Needed: 300 pistons a year for the small air cylinder that lifts a glue valve's needle. Heights are from the cylinder's floor, with the valve shut.

- Cylinder bore 10 mm. Air ports are centred at 2 and 22 mm.
- The hardened needle is 2 mm thick and passes down through the floor. Its top end, from 6 to 14 mm, is ground to 2.02 mm to hold the piston.
- A spring, 8 mm outside and 6.2 mm inside, sits on top. It pushes down with 16 N when shut and 20 N when open.
- The stroke is 1.5 mm; a 5 mm stem ends it at 15.5 mm.
- Air at 5 to 7 bar acts on either side, and the two sides must not leak into each other.
- The valve works at every shot, dry and indoors.

At 5 bar the ring-shaped face gives (78.5 − 3.1) × 0.5 = 37.7 N. The spring takes up to 20 N, which leaves about 18 N for seal drag and a quick lift. Little moving mass helps too, so the piston is 6061.

It is 9.92 mm across, 0.04 mm clear of the bore on each side, and 8 mm long to use the needle's whole grip. A groove in the middle, 2 mm wide with a 7.4 mm root, takes a 7 x 1.5 O-ring. The ring has 1.3 mm of room and is squeezed by 13%. It travels between 10 and 11.5 mm, away from both ports.

The reamed bore is 2.00 mm for the 2.02 mm needle. That strains the aluminium past yield at the bore, so the joint holds well but is made only once; needle and piston are replaced together.

Outside, groove and bore are cut in one chucking, which keeps them concentric.

The model, in build123d:

```python
"""Valve piston, drawn with the valve shut. The cylinder's floor is at z = 88, so take 88 off z for heights from the floor."""

from types import SimpleNamespace as Sizes
from build123d import *

RIGHT = Vector(1, 0, 0)
UP = Vector(0, 0, 1)
DOWN = -UP
ADD, CUT = Mode.ADD, Mode.SUBTRACT
LEAD_IN = 0.5
VALVE_FRAME = Sizes(half=8, front=-14, back=16, bottom=45, top=119, bore=10, floor=88, guide=(8, 4), ports=(90, 110), window=(10, 58, 78), thread=12, thread_depth=7.5, corner=(2.2, 3.2), screws=[(-5, 55.7), (5, 81)])
NEEDLE_D = 2
PISTON_SPAN = (94, 102)


def facing(point, way):
    """A place whose z points along way; on an upright face its y points up."""
    way = Vector(way)
    return Plane(point, RIGHT if abs(way.Z) > 0.99 else UP.cross(way), way).location


def outline(points, mode=ADD):
    """A polygon of a sketch; a third number rounds that corner."""
    if sum(a[0] * b[1] - a[1] * b[0] for a, b in zip(points, [*points[1:], points[0]])) < 0:
        points = points[::-1]
    face = Face(Wire.make_polygon([p[:2] for p in points]))
    for u, v, radius in (p for p in points if p[2:] and p[2]):
        face = face.fillet_2d(radius, [face.vertices().sort_by_distance((u, v, 0))[0]])
    add(face, mode=mode)


def turned(profile, mode=ADD):
    """Revolves (diameter, z) corners about z."""
    with BuildSketch(Plane.XZ) as half:
        outline([(d / 2, z) for d, z in profile])
    revolve(half.sketch, Axis.Z, mode=mode)


def hole(spots, way, d, depth, kind="through", pitch=0):
    """kind: through, drill (ends in the point), flat, fit (H7, flat floor), ream (H7, ends in the point), tap (of that pitch) or sink (90 degrees)."""
    r = d / 2
    point = [(r, depth), (0, depth + 0.6 * r)]
    floor = {"drill": point, "ream": point, "sink": [(r - depth, depth), (0, depth)]}.get(kind, [(r, depth), (0, depth)])
    cutter = Solid.revolve(Face(Wire.make_polygon([(u, 0, w) for u, w in [(0, 0), (r, 0), *floor]])), 360, Axis.Z)
    with Locations([facing(s, way) for s in spots]):
        add(cutter, mode=CUT)


PISTON_GROOVE = (7.4, 2)  # root and width, for a 7 x 1.5 O-ring

(low, high), d, (root, width) = PISTON_SPAN, VALVE_FRAME.bore - 0.08, PISTON_GROOVE
middle = (low + high) / 2
with BuildPart() as p:
    turned([(0, low), (d, low), (d, high - LEAD_IN), (d - 1, high), (0, high)])
    turned([(root, middle - width / 2), (d, middle - width / 2), (d, middle + width / 2), (root, middle + width / 2)], CUT)
    hole([(0, 0, high)], DOWN, NEEDLE_D, high - low, "fit")

result = p.part
```
